A delivery robot shows a band of light on each front corner. This lens fills the opening on one side and hides the separate LEDs.

- Datum: the robot's middle plane, its centre line and the floor. The cover's face is 242 mm ahead of centre, its corner radius 62 mm. Its sides, carried forward to the face, would stand 211 mm off the middle; they spread rearward by 0.6 degree.
- The opening, measured 180 mm ahead of centre, is 22 mm high, centred 170 mm up. It runs from 82 mm off the middle (97 at its top edge) round the corner to 208, and narrows outward by 1 degree a side.
- An LED board, 106 x 48 mm, lies behind the lens, 198 mm ahead of centre and 145 mm off the middle.
- Two screw posts in the cover end 200 mm ahead, 145 mm off the middle, 19 mm above and below the light's middle; screws are 2.9 mm.
- Shoes and luggage hit it. No gap to catch dirt.
- 2,000 a year.

The lens has to be face and light box at once, so I mould it as a deep tray, open at the back, where the board covers all but its ends. Its front follows the cover's face and corner, so it lies flush and a trolley finds no edge.

It goes in from behind, until its ears stop against the cover's posts, so it can't fall out forward. The sides lean 1 degree like the opening and stay 0.2 mm off it; they alone would let it slide 11.5 mm further before they touched. The same lean frees it from the mould. Polycarbonate takes kicks that would crack acrylic. It is opal, because a clear lens would show each LED as a dot. The face is 2 mm thick and the sides are 1.8 mm, with 1 mm radii inside.

Two ears, 2 mm thick, reach above and below the light to the cover's posts. The board lies on the same ears, so one pair of screws holds both. The ears hide behind the cover.

The part in build123d (millimetres):

```python
"""Left lens, as seen from in front; the robot faces -y. A light box whose face lies flush in the cover; the lamp board closes all but its ends."""

import functools
import math
from build123d import *

SIDES = (-1, 1)
CLEAR = {3: 3.4, 4: 4.5, 5: 5.5, 6: 6.6}  # clearance holes


def tan(degrees):
    return math.tan(math.radians(degrees))


WIDTH, DEPTH, CORNER = 420, 480, 60
DRAFT = 1
DEEP_DRAFT = 0.6
CORNER_Y = DEPTH / 2 - CORNER  # where the corners meet the flat sides
BASE_PROUD, BASE_Z0, BASE_Z1, BASE_TOP_R, BASE_FOOT_R = 2, 30, 226, 8, 10
BASE_FRONT = DEPTH / 2 + BASE_PROUD
LIGHT_Z, LIGHT_H, LIGHT_X0, LIGHT_X1, LIGHT_SLANT = 170, 22, 82, 207.8, 15
LIGHT_Y, LIGHT_X, LIGHT_SCREW_DZ, LENS_WALL = -198, 145, 19, 2  # the lamp board and its screws


def facing_front(y):
    """A plane across the robot at y, with x to the right and z up."""
    return Plane.XZ.offset(-y)


@functools.cache
def front_hull(half, front, r, z0, z1, back, splay=0, top_r=0, foot_r=0):
    """The front of a box with round corners, from y = -front to back. Top and bottom open rearward by the draft, the sides by splay."""
    rise, spread = (front + back) * tan(DEEP_DRAFT), (front + 100) * tan(splay)
    with BuildPart() as hull:
        with BuildSketch() as outline:
            Polygon((-half, -front), (half, -front), (half + spread, 100), (-half - spread, 100), align=None)
            fillet(outline.vertices().group_by(Axis.Y)[0], r)
        extrude(amount=z1 + 50)
        with BuildSketch(Plane.YZ):
            Polygon((-front - 1, z0), (back, z0 - rise), (back, z1 + rise), (-front - 1, z1), align=None)
        extrude(amount=WIDTH, both=True, mode=Mode.INTERSECT)
        for end, radius in ((-1, top_r), (0, foot_r)):
            if radius:
                fillet([e for e in hull.faces().sort_by(Axis.Z)[end].edges() if e.center().Y < back - 0.1], radius)
    return hull.part


def base_hull(inset, back=0):
    return front_hull(WIDTH / 2 + 1 - inset, BASE_FRONT - inset, CORNER + BASE_PROUD - inset, BASE_Z0 + inset, BASE_Z1 - inset, back, DEEP_DRAFT, BASE_TOP_R - inset, BASE_FOOT_R - inset)


@functools.cache
def light_prism(inset, side):
    """The headlight's outline, drawn forward with draft."""
    z0, z1, x0 = LIGHT_Z - LIGHT_H / 2 + inset, LIGHT_Z + LIGHT_H / 2 - inset, LIGHT_X0 + 1.9 * inset
    with BuildPart() as prism:
        with BuildSketch(facing_front(-CORNER_Y)):
            Polygon((x0, z0), (LIGHT_X1 - inset, z0), (LIGHT_X1 - inset, z1), (x0 + LIGHT_SLANT * (z1 - z0) / LIGHT_H, z1), align=None)
        extrude(amount=CORNER + 10, taper=DRAFT)
    return prism.part if side > 0 else prism.part.mirror(Plane.YZ)


def lens_hollow(side):
    with BuildPart() as room:
        add(light_prism(LENS_WALL, side) & base_hull(LENS_WALL))
        fillet(room.edges().filter_by(Axis.Z, reverse=True).filter_by_position(Axis.Y, -DEPTH, -CORNER_Y - 1), LENS_WALL / 2)
    return room.part


side = -1

with BuildPart() as lens:
    add(light_prism(0.2, side) & base_hull(0))
    split(bisect_by=facing_front(LIGHT_Y), keep=Keep.TOP)
    with BuildSketch(facing_front(LIGHT_Y)):  # ears
        with Locations((side * LIGHT_X, LIGHT_Z)):
            RectangleRounded(16, 2 * LIGHT_SCREW_DZ + 10, 4)
        with Locations(*[(side * LIGHT_X, LIGHT_Z + k * LIGHT_SCREW_DZ) for k in SIDES]):
            Circle(CLEAR[3] / 2, mode=Mode.SUBTRACT)
    extrude(amount=LENS_WALL)
    add(lens_hollow(side), mode=Mode.SUBTRACT)

result = lens.part
```
